- Job: hold a mortar hose's guide ring beside a robot's forearm, where the hose slides through it.
- The ring's centre lies 205 mm from the forearm's axis.
- The forearm is 190 mm in diameter here, just behind a bolted collar. Two M10 screws on the collar's 210 mm circle, 15° either side of the line to the ring, can hold the part against the collar. At one of the part's two places on the forearm they are the joint's own screws; at the other they are short ones in the back of the joint's threads, which run through the collar.
- The guide ring comes in two halves, one from each side. Each has a 69.6 mm spigot and two M4 screws opposite each other on an 85 mm circle; one half's pair sits a quarter turn from the other's.
- The sliding hose drags with up to 100 N along the forearm.
- Cement slurry and washing. 800 a year.

Everything lies in one plane, so a flat plate is enough. It is laser-cut from 4.76 mm S235, then drilled and tapped for the ring's four M4 screws, and zinc plated against the wash water.

The hose's drag bends the plate across its thin side. The neck is 32 mm wide and ends about 70 mm from the ring's centre: 100 × 70 / (32 × 4.76² / 6) = 58 MPa, a quarter of the steel's yield.

Round the 70 mm hole the plate is a disc of 108 mm, which leaves a 19 mm band for the threads. At the forearm it widens to 80 mm to take both M10 screws, in 11 mm holes. An arc of radius 96 clears the forearm by 1 mm. The plate's screws use the collar joint's own holes and threads, so the forearm needs no extra threads.

The model, in OpenSCAD:

```openscad
// Ring holder. The origin is the ring's centre; the forearm's axis is at x = -205, along z, and the upper face lies on the collar.

$fn = 360;

RING_R = 205;
RING_EYE = 70;
HOLDER = 4.76;
HOLDER_TAP = 4;
HOLDER_TAP_CIRCLE = 85;
HOLDER_R = 54;
HOLDER_BOLT = 11;
HOLDER_BOLT_R = 105;
COLLAR = 192;
eps = 1;

// The arm widens towards the collar; its ends lie within the ring's eye and the collar.
module arm() {
    offset(r = 8) offset(delta = -8)
        offset(r = -10) offset(delta = 10)
            polygon([[0, 16], [-70, 16], [-88, 40], [-130, 40],
                     [-130, -40], [-88, -40], [-70, -16], [0, -16]]);
}

module holder_outline() {
    difference() {
        union() {
            arm();
            circle(HOLDER_R);
        }
        circle(d = RING_EYE);
        translate([-RING_R, 0]) circle(d = COLLAR);
        for (way = [-15, 15])
            translate([-RING_R, 0]) rotate(way) translate([HOLDER_BOLT_R, 0])
                circle(d = HOLDER_BOLT);
    }
}

difference() {
    linear_extrude(HOLDER) holder_outline();
    for (angle = [45 : 90 : 315])
        rotate(angle) translate([HOLDER_TAP_CIRCLE / 2, 0, -eps])
            cylinder(d = HOLDER_TAP, h = HOLDER + 2 * eps);
}
```
